A round power lead, 7 mm thick, leaves a servo motor through a plastic wall, and the hole must keep out dust and splashes (IP54).

- The wall is 3 mm thick, with a round hole of 9.4 mm.
- Inside, a clamp begins 5.1 mm behind the wall. It takes pull and twist, so this part only seals.
- Outside, the lead is bent sideways close to the motor and must not kink at the edge.
- The part is pushed into the wall and must stay there while the lead is threaded.
- The motor's skin reaches about 90 C; fine wood dust, some oil.
- 20,000 a year.

Nitrile stands oil and is still within its range at 90 C. The part is compression moulded; it parts at the outer lip, and the soft inner lip strips out of the mould.

- The bore is 6.7 mm and the body 9.7 mm, a wall of 1.5 mm. Between the lead and the hole only 1.2 mm remains, so the rubber is squeezed by 20% and seals on both faces.
- A lip of 11 mm on each side of the 3 mm wall holds it in place. The inner one is 1.5 mm thick and stays well clear of the clamp.
- Outside, the body narrows into a tail that ends 9 mm from the wall. It gets more supple towards its tip, which spreads the lead's bend.

The part in FreeCAD (millimetres):

```python
"""Power grommet."""

import math

import FreeCAD as App
import Part
from FreeCAD import Vector

block_front = 3
grommet_wall, grommet_squeeze, grommet_lip, grommet_flange_t, grommet_l = 1.2, 0.3, 0.8, 1.5, 9
power_d = 7


def half_section(*points):
    """A profile of (radius, z) corners, to revolve about Z. A third number rounds that corner."""
    corners = [Vector(p[0], 0, p[1]) for p in points]
    ends = []
    for i, p in enumerate(points):
        corner = corners[i]
        if len(p) < 3:
            ends.append((corner, None, corner))
            continue
        radius = p[2]
        back = (corners[i - 1] - corner).normalize()
        ahead = (corners[(i + 1) % len(corners)] - corner).normalize()
        half_angle = back.getAngle(ahead) / 2
        setback = radius / math.tan(half_angle)
        middle = corner + (back + ahead).normalize() * (radius / math.sin(half_angle) - radius)
        ends.append((corner + back * setback, middle, corner + ahead * setback))
    edges = []
    for i, (start, middle, end) in enumerate(ends):
        edges.append(Part.makeLine(ends[i - 1][2], start))
        if middle is not None:
            edges.append(Part.Arc(start, middle, end).toShape())
    return Part.Face(Part.Wire(edges))


lead = power_d
wall = block_front

bore, hole = (lead - grommet_squeeze) / 2, lead / 2 + grommet_wall
body, lip, foot = hole + grommet_squeeze / 2, hole + grommet_lip, -wall - grommet_flange_t
profile = half_section((bore, foot, 0.5), (lip, foot, 0.5), (lip, -wall), (body, -wall), (body, 0), (lip, 0), (lip, 1, 0.5), (hole, 3, 2),
                       (bore + 0.9, grommet_l, 0.5), (bore, grommet_l))

result = profile.revolve(Vector(0, 0, 0), Vector(0, 0, 1), 360)
Part.show(result)
```
